- Joins a robot's wrist gearbox to any gripper with the standard tool face.
- Datum: the gearbox's output face, pointing down. It is 90 mm across, with a 26 mm centring bore 4 mm deep, six M8 threads 19 deep on a 46 mm circle, and a 6 mm dowel hole on the same circle.
- That face lies 10 mm up inside a fixed housing, in a round opening of 113 mm. The housing's underside is flat.
- Tool side: ISO 9409-1-100-6-M8, with a 63 mm centring recess, six M8 on a 100 mm circle and an 8 mm dowel hole on it.
- Load: 75 kg hanging, 1.04 kN in a hard stop, and up to 210 N m of turning torque.
- Gripper changes must not wear the threads quickly.
- Volume: 60 a year.

The tool face is wider than the housing's opening, so the flange has two diameters. An 80 mm neck reaches 12 mm down out of the opening. Below it, a 125 mm disc, 11 mm thick, turns 2 mm clear of the housing. From face to face it is 23 mm high.

C45 is turned from both ends, and its threads stand repeated gripper changes better than aluminium would. A spigot 3 mm high centres it in the gearbox; the 63 mm recess, 5 mm deep, centres the tool.

The six gearbox screws must disappear below the tool face. Their 14.5 mm counterbores lie inside the recess and go 14 mm deep, leaving 9 mm under the heads.

At 210 N m the screws' circle carries 210 / 0.023 = 9.1 kN. Six M8 clamp with about 17 kN each, so friction holds some 15 kN. The dowel fixes the angle. Counterbores, threads and dowel holes are made in one milling set-up.

The part in CadQuery (millimetres):

```python
"""Tool flange. The tool face lies at z = 0, and the gearbox's output face, the brief's datum, at z = 23."""

from math import cos, radians, sin
import cadquery as cq

FIT = 0.05  # pilots are this much under their seats
LEAD_IN = 0.5
SLIP, PRESS_FIT = 0.02, 0.03  # a dowel's two holes are this much over and under it
CLEAR = {3: 3.4, 4: 4.5, 5: 5.5, 6: 6.6, 8: 9, 10: 11, 12: 13.5, 16: 17.5}


def polar(r, angle):
    return r * cos(radians(angle)), r * sin(radians(angle))


def circle(d, count, start=0):
    return [polar(d / 2, start + 360 * k / count) for k in range(count)]


WAVE_OUT_BOLTS = circle(46, 6, 30)
WAVE_OUT_PILOT = 26
FLANGE_DOWEL, FLANGE_DOWEL_D = [(-23, 0)], 6
TOOL_D, TOOL_T, TOOL_NECK, TOOL_H, TOOL_SINK, TOOL_SINK_D = 125, 11, 80, 23, 14, 14.5
TOOL_BOLTS, TOOL_PILOT, TOOL_RECESS, TOOL_DOWEL, DOWEL_D = circle(100, 6), 63, 5, [(0, 50)], 8  # ISO 9409-1-100-6-M8


def turned(*profile):
    """Revolves corners (diameter, z) about z."""
    points = [(d / 2, z) for d, z in profile]
    return cq.Workplane("XZ").polyline(points).close().revolve(360, (0, 0, 0), (0, 1, 0))


def holes(d, depth, points):
    return cq.Workplane("XY").pushPoints(points).circle(d / 2).extrude(depth)


c, spigot, top = LEAD_IN, WAVE_OUT_PILOT - FIT, TOOL_H + 3
flange = (
    turned((0, TOOL_RECESS), (TOOL_PILOT, TOOL_RECESS), (TOOL_PILOT, c), (TOOL_PILOT + 2 * c, 0), (TOOL_D - 2 * c, 0), (TOOL_D, c), (TOOL_D, TOOL_T - c), (TOOL_D - 2 * c, TOOL_T),
           (TOOL_NECK, TOOL_T), (TOOL_NECK, TOOL_H), (spigot, TOOL_H), (spigot, top - c), (spigot - 2 * c, top), (0, top))
    .cut(holes(CLEAR[8], TOOL_H, WAVE_OUT_BOLTS))
    .cut(holes(TOOL_SINK_D, TOOL_SINK, WAVE_OUT_BOLTS))
    .cut(holes(8, TOOL_T, TOOL_BOLTS))
    .cut(holes(DOWEL_D + SLIP, TOOL_T, TOOL_DOWEL))
    .cut(holes(FLANGE_DOWEL_D - PRESS_FIT, TOOL_H, FLANGE_DOWEL))
)

result = flange
```
